Closes the underside of a waterproof servo that is posted in a thin box and may be dropped from a metre. Heights count up into the housing from the joint face; x counts from the middle of the housing.

- Housing outside 66 x 30; inside 61.5 x 25.5 with cut corners
- 48 x 1 O-ring between the two, inside the screws
- Four 2.5 mm screws on 60 x 24, heads 5 x 1.5, not to stand out below
- Circuit board 25 x 25, underside at 12, centred on x −16; an 8 x 3 foam pad at x −19 must press it upward, against housing ledges at x −22.4 and −4.2 along both sides
- Motor 24.4 in diameter, centred on x 10, its can ending at 3; its tags end at 0, with wires beside them
- Rubber cable boot at x −31, 10 wide and 4.2 high inside the wall
- No more than 5 mm below the joint
- IP67; 20,000 a year

The cover has to stay flat on a soft seal with screws 60 mm apart, and hold the board in a drop. I mould it in PA6-GF30.

It is 3 mm deep with a 1.6 mm floor and a bevelled edge. The well leaves 1.4 mm below the joint for the motor's tags and wires.

A lip, 1.6 mm thick and 2.7 mm high, locates the cover with 0.1 mm of play and stiffens the long sides between the screws. It is cut away over 10.4 mm for the boot. The groove is 0.75 mm deep, which squeezes the O-ring by 25%.

Open corner pockets, 1.6 mm deep, take the 1.5 mm screw heads. Each has a small recess for an O-ring.

A hollow column carries the foam pad and compresses it by 0.9 mm against the board. Four thin posts end 0.3 mm short of the board, so they touch it only in a knock.

The part in CadQuery (millimetres):

```python
"""Bottom cover; z = 0 is its underside, 3 mm below the joint face."""

from math import radians, sqrt, tan
import cadquery as cq

CASE_L, CASE_W, CASE_R = 66, 30, 2
DRAFT = 0.5
SHOW_DRAFT = 1
LOW_JOINT_Z = 3
SEAM_CHAMFER = 0.2
INSIDE_R = 0.6
SEAL_L = 62.6
SEAL_W = 26.6
SEAL_CORNER = 7.7
SEAL_R = 2.5
GROOVE_W = 1.3
GROOVE_H = 0.75
LIP_T = 0.9
LEAD_IN = 0.3
LIP_LINE = -GROOVE_W / 2 - LIP_T
SCREW_PITCH = (60, 24)
SCREW_SEAT_Z = 1.6
SCREW_HOLE = 2.8
SCREW_RING_SEAT_D = 4
SCREW_RING_SEAT_H = 0.46
COVER_FLOOR_T, COVER_NOTCH_D, COVER_LIP_T, COVER_LIP_H = 1.6, 5.3, 1.6, 2.7
WEB_T = 1.2
BOARD_Z = 15
LEDGE_X, LEDGE_Y, BOARD_FLOAT = (-22.4, -4.2), 10.8, 0.3
CUSHION_AT, CUSHION_D, CUSHION_T, CUSHION_SQUEEZE = (-19, 0), 8, 3, 0.9
CUSHION_Z = BOARD_Z - CUSHION_T + CUSHION_SQUEEZE
BOOT_FLANGE_W = 10


def level(z):
    return cq.Workplane("XY", origin=(0, 0, z))


def lean(height, angle=DRAFT):
    """How far a drafted wall moves over its height."""
    return height * tan(radians(angle))


def rounded(length, width, radius):
    """A centred rectangle with round corners."""
    return cq.Sketch().rect(length, width).vertices().fillet(radius).reset()


def seal_line(out=0):
    """The octagon of the case seals, moved outward."""
    return (
        cq.Sketch()
        .rect(SEAL_L + 2 * out, SEAL_W + 2 * out)
        .vertices()
        .chamfer(SEAL_CORNER + out * (2 - sqrt(2)))
        .reset()
        .vertices()
        .fillet(SEAL_R + out)
        .reset()
    )


# A thin flange over a bevelled pan.
bevel = SCREW_SEAT_Z
pan = rounded(CASE_L - 2 * bevel, CASE_W - 2 * bevel, CASE_R / 2)
flange = rounded(CASE_L, CASE_W, CASE_R)
cover = (
    level(0)
    .placeSketch(pan, flange.moved(cq.Location(cq.Vector(0, 0, bevel))))
    .loft()
    .union(level(bevel).placeSketch(flange).extrude(LOW_JOINT_Z - bevel))
    .faces(">Z")
    .edges()
    .chamfer(SEAM_CHAMFER)
)

# Open corner pockets for the screw heads, each with a recess for its O-ring
pockets = (
    level(0)
    .rarray(SCREW_PITCH[0] + COVER_NOTCH_D, SCREW_PITCH[1] + COVER_NOTCH_D, 2, 2)
    .rect(2 * COVER_NOTCH_D, 2 * COVER_NOTCH_D)
    .extrude(SCREW_SEAT_Z)
    .edges("|Z")
    .fillet(COVER_NOTCH_D / 2)
)
ring_seats = level(SCREW_SEAT_Z).rarray(*SCREW_PITCH, 2, 2).circle(SCREW_RING_SEAT_D / 2).extrude(SCREW_RING_SEAT_H)
screw_holes = level(SCREW_SEAT_Z).rarray(*SCREW_PITCH, 2, 2).circle(SCREW_HOLE / 2).extrude(LOW_JOINT_Z)
cover = cover.cut(pockets).cut(ring_seats).cut(screw_holes)

# Seal groove, well, and a lip that locates the cover and keeps it flat on its seal between the screws
groove = level(LOW_JOINT_Z - GROOVE_H).placeSketch(seal_line(GROOVE_W / 2)).extrude(GROOVE_H)
lip = (
    level(LOW_JOINT_Z - GROOVE_H)
    .placeSketch(seal_line(-GROOVE_W / 2))
    .extrude(GROOVE_H + COVER_LIP_H, taper=DRAFT)
)
well = (
    level(LOW_JOINT_Z + COVER_LIP_H)
    .placeSketch(seal_line(-GROOVE_W / 2 - COVER_LIP_T))
    .extrude(COVER_FLOOR_T - LOW_JOINT_Z - COVER_LIP_H, taper=SHOW_DRAFT)
)
boot_gap = (
    level(LOW_JOINT_Z)
    .center(-SEAL_L / 2, 0)
    .rect(4 * COVER_LIP_T, BOOT_FLANGE_W + 0.4)
    .extrude(COVER_LIP_H, taper=-SHOW_DRAFT)
)
cover = cover.cut(groove).union(lip).faces(">Z").edges().chamfer(LEAD_IN)
cover = (
    cover.cut(well)
    .faces(cq.selectors.NearestToPointSelector((0, 0, COVER_FLOOR_T)))
    .edges()
    .fillet(INSIDE_R)
    .cut(boot_gap)
)

# Seat of the cushion that presses the board against its ledges, and posts that catch the board in a knock
seat_h = CUSHION_Z - COVER_FLOOR_T
seat_bore = (
    level(COVER_FLOOR_T)
    .center(*CUSHION_AT)
    .circle(CUSHION_D / 2 - WEB_T - 2 * lean(CUSHION_Z, SHOW_DRAFT))
    .extrude(seat_h, taper=-SHOW_DRAFT)
)
seat = (
    level(COVER_FLOOR_T)
    .center(*CUSHION_AT)
    .circle(CUSHION_D / 2)
    .extrude(seat_h, taper=SHOW_DRAFT)
    .cut(seat_bore)
)
post = BOARD_Z - BOARD_FLOAT - COVER_FLOOR_T
post_end = SEAL_W / 2 + LIP_LINE + LIP_T / 2
post_y = (LEDGE_Y + post_end) / 2
posts = (
    level(COVER_FLOOR_T)
    .pushPoints([(x, y) for x in LEDGE_X for y in (-post_y, post_y)])
    .rect(WEB_T + 2 * lean(post), post_end - LEDGE_Y + 2 * lean(post))
    .extrude(post, taper=DRAFT)
)

result = cover.union(seat).union(posts)
```
